- Top member of a framed glass panel that hangs on two rollers in a tub door.
- Datum: the panel's top edge, middle plane and mid-length.
- Pane: 4 mm glass in a soft channel that needs a groove 9 mm wide and 12 mm deep.
- Uprights: 36 x 12 mm, mitred at the corners of the 915 mm wide panel. A #6 screw comes through each one's 2 mm back, 7 mm below the top edge.
- Rollers: axles 26 mm above the edge, 387.5 mm either side of the middle. Each hub's foot seats 0.5 mm off the middle plane, toward its roller, and is clamped by an M4 screw from behind. Each needs at least 3 mm of height setting both ways.
- Soft stop: two #6 tapping screws, 42 mm apart, 6.5 mm above the edge.
- Load: 200 N at each roller.
- Wet room; 40,000 a year.

The groove, the frame and the hanger can all be one section, so this is a single 6063 extrusion: a 36 x 12 mm frame member with 1.5 mm faces and a fin 37 mm high. It is routed and anodised.

The fin is 2 mm thick where the hubs clamp it. Its lowest 13 mm is 3.5 mm thick, to give the stop's screws more thread.

Height is set by slots 4.5 mm wide that slope 10 degrees. Over 40 mm they rise 6.9 mm, so a roller at mid-slot has about 3.5 mm each way. The full 200 N pushes it down the slope with only 200 x sin 10° = 35 N, which the screw's clamping holds. Each end has two slots, and the outer one lies at the given axle.

For the corners, a 2.8 mm screw port runs along the rail. The faces are mitred, but the port carries on as a tenon and ends square on the upright's back, so tightening the screw wedges nothing.

The part in CadQuery (millimetres):

```python
"""Top rail, drawn upside down: y = 0 is the panel's top edge, +y points down into the panel, and +z toward the rollers."""

import cadquery as cq

WALL, EDGE_R = 1.5, 0.4  # of the aluminium sections, where no other thickness is named
TROUGH_Y = 19
NO6_PILOT = 2.8
FRAME_W = 36
PANEL_W = 915  # shut panels overlap by 51
FRAME_T, PANEL_GAP, CHANNEL = 12, 7, 12
PORT_V, PORT_MOUTH, TENON_W = 7, 1.6, 8.2  # corner screw port, from the outer edge; it runs on past the mitre as a tenon
PORT_R = NO6_PILOT / 2 + WALL
BACK_T = 2
RAIL_L = PANEL_W - 2 * BACK_T  # over the tenons, and over the fin
PANEL_Y = (PANEL_GAP + FRAME_T) / 2
FIN_H, FIN_T, FIN_R, AXLE_UP, FIN_ROOT_H, FIN_ROOT_T = 37, 2, 10, 26, 13, 3.5
SLOT_L, SLOT_W, SLOT_SLOPE, SLOT_INSETS = 40, 4.5, 10, (70, 130)
BEARING_W = 5
HUB_HEX = 5.5
HUB_COLLAR = 1
HUB_SEAT = HUB_HEX + HUB_COLLAR
FIN_FACE = TROUGH_Y - PANEL_Y - BEARING_W / 2 - HUB_SEAT  # from the panel's middle plane
STOP_PITCH = 42
STOP_UP = FIN_ROOT_H / 2


def finned_channel(length):
    """Two faces and the web that the gasket seats on, with the fin."""
    face, lip = FRAME_T / 2, FRAME_T / 2 - WALL
    seat = FRAME_W - CHANNEL
    # the fin jogs in from one face, and its root is thick enough for the stop's screws
    back, root = FIN_FACE - FIN_T, FIN_FACE - FIN_ROOT_T
    return (
        cq.Workplane("YZ")
        .polyline([
            (0, -face), (FRAME_W, -face), (FRAME_W, -lip), (seat, -lip),
            (seat, lip), (FRAME_W, lip), (FRAME_W, face), (0, face),
            (0, lip), (seat - WALL, lip), (seat - WALL, -lip), (WALL, -lip),
            (WALL, FIN_FACE), (-FIN_H, FIN_FACE), (-FIN_H, back), (-FIN_ROOT_H - WALL, back),
            (-FIN_ROOT_H, root), (0, root),
        ])
        .close()
        .extrude(length / 2, both=True)
        .edges("|X")
        .filter(lambda e: e.Center().y < 2 * WALL or e.Center().y > FRAME_W - WALL)
        .fillet(EDGE_R)
    )


def port(width, length):
    """The corner screw's port, on its web."""
    plane = cq.Workplane("YZ", origin=(0, PORT_V, 0))
    web = plane.rect(WALL, width).extrude(length / 2, both=True)
    barrel = plane.circle(PORT_R).extrude(length / 2, both=True)
    bore = plane.circle(NO6_PILOT / 2).extrude(length / 2, both=True)
    mouth = plane.center(-PORT_V / 2, 0).rect(PORT_V, PORT_MOUTH).extrude(length / 2, both=True)
    return web.union(barrel).cut(bore).cut(mouth)


def mitred(member, length):
    outline = (
        cq.Workplane("XY")
        .polyline([
            (-length / 2 - FIN_H, -FIN_H), (length / 2 + FIN_H, -FIN_H),
            (length / 2 - FRAME_W, FRAME_W), (-length / 2 + FRAME_W, FRAME_W),
        ])
        .close()
        .extrude(FRAME_T, both=True)
    )
    return member.intersect(outline)


# The faces are mitred; the port ends square on the stile's back, so the screw has no gap to cross and nothing wedges.
rail = mitred(finned_channel(PANEL_W).union(port(FRAME_T, PANEL_W)), PANEL_W)
rail = rail.union(port(TENON_W, RAIL_L))

outline = (
    cq.Workplane("XY", origin=(0, FRAME_W, 0))
    .rect(RAIL_L, 2 * (FIN_H + FRAME_W))
    .extrude(FRAME_T, both=True)
    .edges("|Z")
    .fillet(FIN_R)
)
rail = rail.intersect(outline)

for side in (-1, 1):
    slots = (
        cq.Workplane("XY")
        .pushPoints([(side * (PANEL_W / 2 - inset), -AXLE_UP) for inset in SLOT_INSETS])
        .slot2D(SLOT_L + SLOT_W, SLOT_W, -side * SLOT_SLOPE)
        .extrude(FRAME_T, both=True)
    )
    rail = rail.cut(slots)

stop_holes = (
    cq.Workplane("XY", origin=(0, -STOP_UP, 0))
    .rarray(STOP_PITCH, 1, 2, 1)
    .circle(NO6_PILOT / 2)
    .extrude(FRAME_T, both=True)
)

result = rail.cut(stop_holes)
```
